A drone arm folds at a split joint, and a gloved hand has to lock it with one ring, without tools. Measure x outward along the arm from the split.

The fixed half carries an aluminium M52 x 2 external thread from x = -13 to -2.5. Beyond it both halves are 49.5 mm across, up to a shoulder on the swinging half at x = 21; outside that is a collar 41 mm across. Locked, the ring must press the two halves together at the split. Unlocked, it stays on the arm and leaves everything inward of x = 10 free. Two screw heads on the collar begin at x = 53.

The rotor puts 66 N m of bending on the joint. Rotor vibration mustn't loosen the ring, and grit mustn't get in from the outer end. Six per machine, 1,800 a year.

A union nut does this with one thread: it screws on to the fixed half while its lip pulls on the other half's shoulder.

It is turned from 6061-T6, with bore, lip and thread in one chucking. As it runs on another aluminium thread, it is hard-anodised against galling.

It reaches from x = -13 to 28, 41 mm in all. Drawn back 25 mm it meets the screw heads at 53, and its inner end stands at x = 12, clear of the fold. The 49.7 mm bore, from x = 3 to 21, fits closely over the swinging half, and the thread holds the fixed half, so bending passes through the ring. Even if it took all 66 N m at its thinnest place, 55.6 over 52.4 mm, that is 19 MPa.

The lip is 7 mm thick and holds a groove for a 1.5 mm O-ring on the collar, squeezed about 0.25 mm. That keeps grit out and adds drag against loosening. The outside is 58 mm, with eight flutes for a glove.

The part in CadQuery (millimetres):

```python
"""Lock sleeve. A union nut: five turns on the fixed half's thread draw its lip against the swinging half's shoulder, and clamp the faces of the split together."""

import cadquery as cq

LEAD_IN = 0.5
HEAD_D = 49.5
SHOULDER_X = 21
LOCK_D = 52
LOCK_THREAD_X = (-13, -2.5)
SLEEVE_D = 58
SLEEVE_X = (LOCK_THREAD_X[0], 28)
SLEEVE_BORE, SLEEVE_THREAD_X, SLEEVE_RELIEF, LIP_D = HEAD_D + 0.2, (SLEEVE_X[0], -1), (52.4, 4), 41.3
FLUTES, FLUTE_R, FLUTE_DEPTH, FLUTE_L = 8, 10, 1.2, 34
RING_X = 25.5
RING_GROOVE_D = 43.5
RING_GROOVE_W = 2


def section_x(steps):
    """The half section of a piece turned about x, from (diameter, x) corners."""
    return cq.Workplane("XY").polyline([(x, d / 2) for d, x in steps]).close()


(x0, x1), t1, (relief, relief_l) = SLEEVE_X, SLEEVE_THREAD_X[1], SLEEVE_RELIEF
g0, g1 = RING_X - RING_GROOVE_W / 2, RING_X + RING_GROOVE_W / 2
sleeve = section_x([(LOCK_D + 1, x0), (SLEEVE_D - 1, x0), (SLEEVE_D, x0 + LEAD_IN), (SLEEVE_D, x1 - 1), (SLEEVE_D - 2, x1), (LIP_D, x1),
                    (LIP_D, g1), (RING_GROOVE_D, g1), (RING_GROOVE_D, g0), (LIP_D, g0), (LIP_D, SHOULDER_X + LEAD_IN),
                    (LIP_D + 1, SHOULDER_X), (SLEEVE_BORE, SHOULDER_X), (SLEEVE_BORE, t1 + relief_l), (relief, t1 + relief_l), (relief, t1),
                    (LOCK_D, t1), (LOCK_D, x0 + LEAD_IN)]).revolve(360, (0, 0, 0), (1, 0, 0))
flutes = (
    cq.Workplane("YZ", origin=(x1, 0, 0))
    .polarArray(SLEEVE_D / 2 + FLUTE_R - FLUTE_DEPTH, 0, 360, FLUTES)
    .circle(FLUTE_R)
    .extrude(-FLUTE_L)
)

result = sleeve.cut(flutes)
```
